Two fire hoses feed one water cannon on a robot. This piece joins their streams. 100 a year.

Datum: face of the main pipe's flange, z = 0, on the pipe's axis; x sideways.
- That flange has six M8 screws on a 114 mm circle, the first on the x axis, an 88 mm spigot 10 mm long with an O-ring, and a 76 mm bore.
- Inlet stubs of 6061 aluminium, 88 mm outside, start at x ±69, z 247 and point 40° outward. Each has an 80.1 mm socket, 5.5 mm deep.
- Near the flange it passes an arch 140 mm wide.
- Flow: 20 L/s from each hose. Pressure: 10 bar, tested at 15.
- Each hose pulls with 1 kN.
- An M12 × 1.5 drain cock fits underneath.
- Dirty water, frost and rough handling.

A smooth fork with two angled branches suits a sand casting at this volume; welded tube would leave a sharp crotch under the hoses' pull. A356 casts tight and welds to the 6061 stubs.

The mould parts on the plane of both branches, with 2° of draft, round one core. The body is 100 mm outside and 78 inside. At 15 bar its 11 mm wall sees only 1.5 × 39 / 11 = 5.3 MPa; the thickness allows for a shifted core and knocks. The branches have a 70 mm bore, so the water runs at 5.2 m/s. A 10 mm web ties them together in the fork. Pattern and core box have a radius of at least 4 mm along the seams where the branches meet the body and each other. In sharp corners, inside or out, the metal could tear as it cools.

The flange is 134 mm across, to pass the arch. It gets a milled face, an 88 mm register and M8 threads. Each branch ends in a milled 80 mm spigot, which centres its stub for welding, so the threads for the hoses never have to be cut on the casting.

A boss under one branch takes the drain. The body has no upright pads at its sides: nothing would be fastened to them, and each would be a 26 mm lump on an 11 mm wall, where the metal sets last and may shrink and leak. Leaving them off also saves 0.6 kg.

The part in CadQuery (millimetres):

```python
"""Y manifold."""

from math import cos, radians, sin, tan
import cadquery as cq

SIDES = (-1, 1)  # left, right

PIPE_FLANGE_D = 134
PIPE_REGISTER = 88
PIPE_BORE = 78
PIPE_SCREWS = (57, 0, 360, 6)  # radius, start, sweep, count
SPIGOT_L = 10
DRAFT, FLANGE_CONE, BLEND = 2, 8, 4
Y_D, Y_FORK, Y_SPLAY, BRANCH_D, BRANCH_BORE, BRANCH_L = 100, 164, 40, 88, 70, 108
STUB_SPIGOT = 80
STUB_LAP = 5
DRAIN_ALONG, DRAIN_DOWN = 72, 52
BRANCHES = [cq.Location((0, 0, Y_FORK), (0, 1, 0), side * Y_SPLAY) for side in SIDES]
DRAIN = BRANCHES[1] * cq.Location((0, -DRAIN_DOWN, DRAIN_ALONG), (1, 0, 0), 90)


def section(points):
    """A round piece from its half section (radius, z)."""
    return cq.Workplane("XZ").polyline(points).close().revolve(360, (0, 0, 0), (0, 1, 0))


def lean(width):
    return width * tan(radians(DRAFT))


def flange(d, thickness, length, neck):
    """A cast flange whose face is z = 0 and whose neck runs up to z = length."""
    cone = radians(FLANGE_CONE)
    back = thickness + (d - neck) / 2 * tan(cone)
    setback = tan(radians(90 - FLANGE_CONE) / 2)  # from a corner to the end of its radius, per unit of radius
    rim = 2 * setback
    root = min(3, length - back - 0.2) * setback
    return (
        cq.Workplane("XZ")
        .lineTo(d / 2, 0)
        .lineTo(d / 2, thickness - rim)
        .tangentArcPoint((d / 2 - rim * cos(cone), thickness + rim * sin(cone)), relative=False)
        .lineTo(neck / 2 + root * cos(cone), back - root * sin(cone))
        .tangentArcPoint((neck / 2, back + root), relative=False)
        .lineTo(neck / 2, length)
        .lineTo(0, length)
        .close()
        .revolve(360, (0, 0, 0), (0, 1, 0))
    )


def run_of(place, *steps):
    """A straight round run along the z of a place through steps (z, diameter)."""
    run = section([(0, steps[0][0]), *((d / 2, z) for z, d in steps), (0, steps[-1][0])])
    return cq.Workplane(obj=run.val().moved(place))


def domed_run(start, d):
    """The body's run from start to the fork, with a dome about the point where the branches' axes meet."""
    dome = cq.Workplane("XY", origin=(0, 0, Y_FORK)).sphere(d / 2, angle1=0)
    return run_of(cq.Location(), (start, d), (Y_FORK, d)).union(dome)


def seams_of(piece, *parts):
    """The edges of a piece that none of its parts had."""
    old = cq.Compound.makeCompound([edge for part in parts for edge in part.edges().vals()])
    return piece.edges().filter(
        lambda edge: old.distance(cq.Vertex.makeVertex(*edge.positionAt(0.5).toTuple())) > 0.01
    )


def blend_seams(seams):
    """A radius along the seams: BLEND, or the next size up that the kernel can build."""
    for extra in (0, 0.2, 0.5, 1):
        try:
            blended = seams.fillet(BLEND + extra)
            if blended.val().isValid():
                return blended
        except Exception:
            continue
    raise ValueError("the seams take no radius")


def fork_web():
    """The web in the fork, drafted both ways from the parting."""
    points = [(0, Y_FORK + 20), (56, Y_FORK + 84), (34, Y_FORK + 104), (-34, Y_FORK + 104), (-56, Y_FORK + 84)]
    parting = cq.Wire.makePolygon([cq.Vector(x, 0, z) for x, z in points], close=True)
    narrowed = parting.offset2D(-lean(5), "intersection")[0]
    halves = [
        cq.Solid.makeLoft([parting, narrowed.moved(cq.Location((0, side * 5, 0)))])
        for side in SIDES
    ]
    return cq.Workplane(obj=halves[0]).union(cq.Workplane(obj=halves[1]))


BRANCH_ENDS = [branch * cq.Location((0, 0, BRANCH_L)) for branch in BRANCHES]
BRANCH_RUNS = [branch * cq.Location((0, 0, 0), (0, 0, 1), 90) for branch in BRANCHES]  # turned, so that the line where each round surface closes keeps clear of the fork's corners


def y_manifold_casting():
    body = flange(PIPE_FLANGE_D, 18, 30, Y_D).union(domed_run(30, Y_D))
    arms = cq.Workplane()
    for branch in BRANCH_RUNS:
        arms.add(run_of(branch, (12, BRANCH_D + 4), (BRANCH_L, BRANCH_D)))
    arms.add(fork_web())
    # all seams of body, branches and web at once, so that they also blend where they meet
    casting = blend_seams(seams_of(body.union(arms), body, arms))
    boss = run_of(DRAIN, (-DRAIN_DOWN + 20, 30), (0, 27))
    return seams_of(casting.union(boss), casting, boss).fillet(BLEND)


def y_manifold_core():
    body = domed_run(-1, PIPE_BORE)
    arms = cq.Workplane()
    for branch in BRANCH_RUNS:
        arms.add(run_of(branch, (12, BRANCH_BORE), (BRANCH_L + STUB_LAP + 1, BRANCH_BORE)))
    return blend_seams(seams_of(body.union(arms), body, arms))  # rounds the fork's inner edges


y = y_manifold_casting()
for end in BRANCH_ENDS:
    y = y.union(run_of(end, (0, STUB_SPIGOT), (STUB_LAP - 0.6, STUB_SPIGOT), (STUB_LAP, STUB_SPIGOT - 1.2)))
y = y.cut(y_manifold_core())

# a bored seat for a spigot, with its lead-in
y = y.cut(run_of(cq.Location(), (0, PIPE_REGISTER + 2), (1, PIPE_REGISTER), (SPIGOT_L + 0.5, PIPE_REGISTER)))
y = y.cut(cq.Workplane("XY").polarArray(*PIPE_SCREWS).circle(8 / 2).extrude(21))
y = y.cut(run_of(DRAIN, (-24, 12), (0, 12)))  # M12 x 1.5

result = y
```
